The knuckle joins a monitor arm's two links to its head. Measured from the upper link's pivot, the lower one is 7 mm ahead and 36 mm down. Both have 8 mm pins in flanged bushes, 10 mm outside, and the links' ears are 25.5 mm apart inside; a gas spring's eye, 16 mm across and 10 mm thick, shares the upper pin and pushes with up to 860 N. The head's link pans about an upright axis 40.5 mm ahead. With its bushes it fills the height from 19.5 to 5 mm below the upper pivot; its nose has 9 mm radius, with flanks tangent to it at 30 degrees to its centre line, and must stop at 90 degrees each way. Its pin has an 8 mm shank and a 16.35 mm head above, over 16 mm disc springs, and an 11.8 mm screw head below. The screen adds 12.5 N m. 60,000 a year.

A fork in front, a slot behind and four bores suit a die casting in A380, with two slides and powder coat.

At the rear the body is 23.5 mm wide, which leaves 1 mm a side for the bushes' flanges inside the ears. An 11 mm slot takes the spring's eye, so the pin is held close on both sides of the thrust.

In front, two cheeks of about 7.5 mm straddle the head's link, and both bear its pin. The lower one is milled flat, because the link turns on it, and bored 8 mm. The upper has a 16.5 mm bore that takes the disc springs and guides the pin's head. A recess below, 12.5 mm wide and 3 mm deep, hides the screw.

The pan's stop is a rib in the fork's root, rounded to 4 mm radius about a point 15 mm behind the pan axis. At 90 degrees the link's flank touches it, since 15 x cos 30 = 13 = 9 + 4. Cored pockets in the fork's roots keep the walls even.

The model, in FreeCAD:

```python
"""Knuckle."""

import math
import FreeCAD as App
import Part
from FreeCAD import Vector

DRAFT = 1.5
PLAY = 0.2
HUB_D = 42
STOCK = 0.4
PIVOT_STEP = (7, -36)
LUG_Y = 11.75
LUG_R = 10
PIN_D = 8
LINK_BUSH = (PIN_D, 10, 5.5, 15, 1)
PAN_X, FORK_Z, FORK_GAP, FORK_H, FORK_BACK, KNUCKLE_R, EYE_SLOT = 40.5, -12, 15, 30, 15, 11, 11
STOP_RIB, FORK_CUTTER, FORK_CUT = (15, 4), 63, 10.5
PAN_WELL = 16.5
PAN_SEAT = (12.5, 3)

X, Y, Z = Vector(1, 0, 0), Vector(0, 1, 0), Vector(0, 0, 1)


def tan(angle):
    return math.tan(math.radians(angle))


def outline(corners, inset=0):
    """A wire from corners (x, y) or (x, y, radius); an inset needs them clockwise."""
    points = [Vector(*c[:2]) for c in corners]
    bends = []
    for i, (x, y, *radius) in enumerate(corners):
        before = (points[i] - points[i - 1]).normalize()
        after = (points[(i + 1) % len(points)] - points[i]).normalize()
        corner = points[i] + (before + after).cross(Z) * (inset / (1 + before.dot(after)))
        if radius:
            r = radius[0] + math.copysign(inset, before.cross(after).z)
            half = before.getAngle(after) / 2
            reach = r * math.tan(half)
            middle = corner + (after - before).normalize() * (r / math.cos(half) - r)
            bends.append((corner - before * reach, middle, corner + after * reach))
        else:
            bends.append((corner,))
    edges = []
    for bend, following in zip(bends, bends[1:] + bends[:1]):
        if len(bend) == 3:
            edges.append(Part.Arc(*bend).toShape())
        edges.append(Part.makeLine(bend[-1], following[0]))
    return Part.Wire(edges)


def prism(corners, plane, amount):
    """An extrusion of corners, by amount to each side of the plane."""
    solid = Part.Face(outline(corners)).extrude(Z * (2 * amount)).translated(Z * -amount)
    return solid.rotated(Vector(), X, 90) if plane == "XZ" else solid


def drafted(corners, height):
    """An extrusion of clockwise corners along z that narrows by DRAFT."""
    base = outline(corners)
    end = outline(corners, height * tan(DRAFT)).translated(Z * height)
    faces = [Part.Face(base), Part.Face(end)]
    for low, high in zip(base.Edges, end.Edges):
        a, b = low.valueAt(low.FirstParameter), low.valueAt(low.LastParameter)
        c, d = high.valueAt(high.LastParameter), high.valueAt(high.FirstParameter)
        if isinstance(low.Curve, Part.Circle):
            angle = math.degrees(low.LastParameter - low.FirstParameter)
            faces.append(Part.makeLine(a, d).revolve(low.Curve.Center, low.Curve.Axis, angle))
        else:
            faces.append(Part.Face(Part.makePolygon([a, b, c, d, a])))
    return Part.makeSolid(Part.makeShell(faces))


def rod(d, start, length):
    """A cylinder along z; a negative length goes down."""
    return Part.makeCylinder(d / 2, abs(length), Vector(*start), Vector(0, 0, length))


def cross_hole(d, x, z):
    return Part.makeCylinder(d / 2, 2 * HUB_D, Vector(x, -HUB_D, z), Y)


def knuckle_slot():
    """The hollow that takes the spring's eye."""
    (x, z), far, cores = PIVOT_STEP, -40, []
    for middle, root in ((FORK_Z + 11, 9), (FORK_Z - 11, 11)):  # in the roots of the fork
        cores += [(root, middle + 1.9), (26, middle + 1.3, 1.2), (26, middle - 1.3, 1.2), (root + 0.5, middle - 1.9, 1)]
    side = [(far, 20), (-1, 20), (-1, 8.7), (8.6, 8.5, 7), *cores, (x + 5, z - 6.5, 5), (x - 2, z - 7), (x - 2, z - 20), (far, z - 20)]
    plan = [(x, s * (EYE_SLOT / 2 - x * tan(2))) for x, s in ((-far, -1), (-far, 1), (far, 1), (far, -1))]
    return prism(side, "XZ", HUB_D).common(prism(plan, "XY", 100))


def fork_gap():
    """As cast; the lower cheek is milled afterwards."""
    low, high, far = FORK_Z - FORK_GAP / 2 + 2 * STOCK, FORK_Z + FORK_GAP / 2 - PLAY, 100
    grow = (far - FORK_BACK) * tan(1)
    return prism([(FORK_BACK, low, 1.5), (far, low - grow), (far, high + grow), (FORK_BACK, high, 1.5)], "XZ", HUB_D)


def knuckle_casting():
    (x, z), top, bottom, end = PIVOT_STEP, FORK_Z + FORK_H / 2, FORK_Z - FORK_H / 2, PAN_X + LUG_Y
    grow, (rib_x, rib_r) = LUG_Y * tan(DRAFT), STOP_RIB
    r, low = KNUCKLE_R + grow, LUG_R + grow
    side = [(-18, r, r - 0.1), (6, r, r - 2), (13, top, 8), (end + 1, top), (end + 1, bottom), (x + low, bottom, 6), (x + low, z - low, low - 0.1), (x - low - 1, z - low, low - 0.5), (-2, -22, 12)]
    half = drafted(side, LUG_Y)
    half = half.makeFillet(1.5, [e for e in half.Edges if e.BoundBox.ZMin > LUG_Y - 0.1])
    body = half.fuse(half.mirror(Vector(), Z)).rotated(Vector(), X, 90)
    plan = prism([(-20, -LUG_Y), (end, -LUG_Y, LUG_Y - 0.1), (end, LUG_Y, LUG_Y - 0.1), (-20, LUG_Y)], "XY", 60)
    rib = prism([(FORK_BACK - 1, -rib_r - 0.3), (PAN_X - rib_x + rib_r, -rib_r, rib_r - 0.1), (PAN_X - rib_x + rib_r, rib_r, rib_r - 0.1), (FORK_BACK - 1, rib_r + 0.3)], "XY", 60)
    return body.common(plan).cut(fork_gap().cut(rib)).cut(knuckle_slot())


FORK_CUTTER_X, PAN_SEAT_Z = PAN_X - FORK_CUT + FORK_CUTTER / 2, FORK_Z - FORK_H / 2 + PAN_SEAT[1]

result = (
    knuckle_casting()
    .cut(rod(FORK_CUTTER, (FORK_CUTTER_X, 0, FORK_Z - FORK_GAP / 2), FORK_GAP / 2))
    .cut(rod(PAN_WELL, (PAN_X, 0, FORK_Z), FORK_H))
    .cut(rod(PIN_D, (PAN_X, 0, FORK_Z), -FORK_H))
    .cut(rod(PAN_SEAT[0], (PAN_X, 0, PAN_SEAT_Z), -FORK_H))
    .cut(cross_hole(LINK_BUSH[1], 0, 0))
    .cut(cross_hole(LINK_BUSH[1], *PIVOT_STEP))
    .removeSplitter()
)
Part.show(result)
```
